In a wire feed rotor, a coil spring presses a roller carrier onto the welding wire. Design the cap on the spring's outer end. Distances are from the rotor's axis.

The spring is 8.3 mm outside, of 1.3 mm wire, and pushes with 98 N. Its outer end must be held at 19.1 mm; free, it stands at 21.3 mm. The cap lies in a 14 mm hole in the rotor. A ring with a 41.05 mm bore and a mouth chamfered by 1.2 mm is then pushed along over the rotor; it must press the cap down as it goes on, and hold it there. The carrier's top is at 13.1 mm and can rise 0.5 mm.

Spring and carrier are at arc voltage and the ring is touched by nothing live, so the cap must not conduct. The rotor turns at up to 9000 rpm. 200 a year.

The ring's bore lies at 20.5 mm and the spring ends at 19.1, so 1.4 mm is left for the cap's top. Phenolic laminate insulates at that thickness, and 98 N on the spring's end coil is only about 3.5 MPa. The ring bears on the middle, so the top also bends: as a flat disc on the coil's 7 mm circle, loaded over a 2 mm spot, it sees about 60 MPa, and the laminate stands about 100.

The top is a dome of 20 mm radius, slightly tighter than the ring's bore. It therefore touches in the middle, and its edge, 1.2 mm lower, lets the ring's chamfer ride up and draw the spring down. With the spring free, that edge stands at 21.5 mm, just inside the chamfer's 21.7. A flat top would catch on its edge.

A skirt 3 mm long, with an 8.5 mm pocket, keeps the spring centred at speed. It ends 3 mm above the carrier, clear of the 0.5 mm lift. The outside is 13.9 mm, a loose slide in the rotor's hole. Rim and pocket are turned in one chucking, then the dome.

The part in OpenSCAD (millimetres):

```openscad
// Spring cap. z from the spring's end.

$fn = 96;

ROTOR_D = 41;
RING_BORE = ROTOR_D + 0.05;
CARRIER_H = 10.6;
CARRIER_SEAT = 2.5;
SPRING_D = 8.3;
SPRING_FITTED = 7.3;
SPRING_SUNK = 1.3;
SPRING_CAP_D = 14;
SPRING_CAP_SKIRT = 3;
SPRING_CAP_PLAY = 0.1;
DOME_R = 20;
SPRING_CAP_T = RING_BORE / 2 - CARRIER_SEAT - CARRIER_H + SPRING_SUNK - SPRING_FITTED;

DOME_STEPS = 16;

// Arc from the rim, at radius r, up to the axis.
function dome(r) = [
    for (i = [DOME_STEPS:-1:0])
        let (a = asin(r / DOME_R) * i / DOME_STEPS)
        [DOME_R * sin(a), SPRING_CAP_T - DOME_R + DOME_R * cos(a)]
];

module cap() {
    r = (SPRING_CAP_D - SPRING_CAP_PLAY) / 2;
    bore_r = (SPRING_D + 0.2) / 2;
    rotate_extrude()
        polygon(concat(
            [[0, 0], [bore_r, 0], [bore_r, -SPRING_CAP_SKIRT], [r, -SPRING_CAP_SKIRT]],
            dome(r)
        ));
}

cap();
```
